A servo motor drives a robot's elbow reducer through this piece. The motor's Ø14 shaft enters 26 mm from one end and the reducer's Ø14 stub 19 mm from the other, each with a key 5 wide in the same line; one screw along the axis clamps the piece between the motor's shoulder and the reducer's cam, 46 mm apart. Over the first 7 mm at the motor's end runs a lip seal, held in a Ø52 bore, that keeps grease from the motor. It turns at 3,000 rpm, 5,000 at most, with 4 N m at peak; 300 a year.

A plain sleeve does all of this, given sealing compound against leaks through its keyway, so the open question is its outside, which is also the seal's track. Ø25 suits a stock 25 x 52 x 7 seal and leaves 2.9 mm over the keyway's corners. At Ø20 only 0.4 would be left, too little to harden safely. The lip sees 3.9 m/s at 3,000 rpm.

I choose C45 because it hardens: the track is hardened and ground so that the lip doesn't wear a groove. The track is ground last, on a mandrel in the finished bore, to run true with it.

The piece is 46 long and fills the gap, so the axial screw clamps metal on metal. One keyway is broached right through and lines up both keys. But it also passes under the lip seal, and at the motor's end it reaches 0.8 mm beyond the Ø17 shoulder and stands open. It can't stop short there, since the motor's key slides in from that end, and dry metal joints alone would let grease creep through it to the motor. So I have the sleeve's face at the cam and the underside of the screw's head wiped free of oil and coated with anaerobic flange sealant when they are fitted, before any grease goes in. At the cam the sealant has a face at least 2.4 mm wide outside the keyway's corners. Whenever the screw is undone, both joints are cleaned and coated afresh. At 4 N m a key carries 570 N on about 34 mm², or 17 MPa.

CAD program (CadQuery, mm):

```python
"""Input coupling."""

import cadquery as cq

EDGE = 0.5  # lead-in on every bore and spigot

SHOULDER_HIGH = 4
SERVO_3_SHAFT, SERVO_3_KEY = 14, 5
REDUCER_3_BODY = (108, 36)  # diameter, up to z
SEAL_60 = (25, 52, 7)
HEAD_Y = (108, 174)
OUTPUT3_Y, MOTOR3_Y = HEAD_Y[0] - REDUCER_3_BODY[1], 172
WAVE3_Z = (REDUCER_3_BODY[1], REDUCER_3_BODY[1] + 14)
COUPLING_L = MOTOR3_Y - SHOULDER_HIGH - OUTPUT3_Y - WAVE3_Z[1]
KEYWAY_PROUD = 0.46

part = (
    cq.Workplane("XY")
    .circle(SEAL_60[0] / 2)
    .circle(SERVO_3_SHAFT / 2)
    .extrude(COUPLING_L)
    .edges("%CIRCLE")
    .chamfer(EDGE)
)

keyway = cq.Workplane("XY").box(
    SERVO_3_SHAFT / 2 + KEYWAY_PROUD * SERVO_3_KEY,
    SERVO_3_KEY,
    COUPLING_L,
    centered=(False, True, False),
)
part = part.cut(keyway)  # flange sealant at the cam and under the screw's head keeps grease out of it

result = part
```
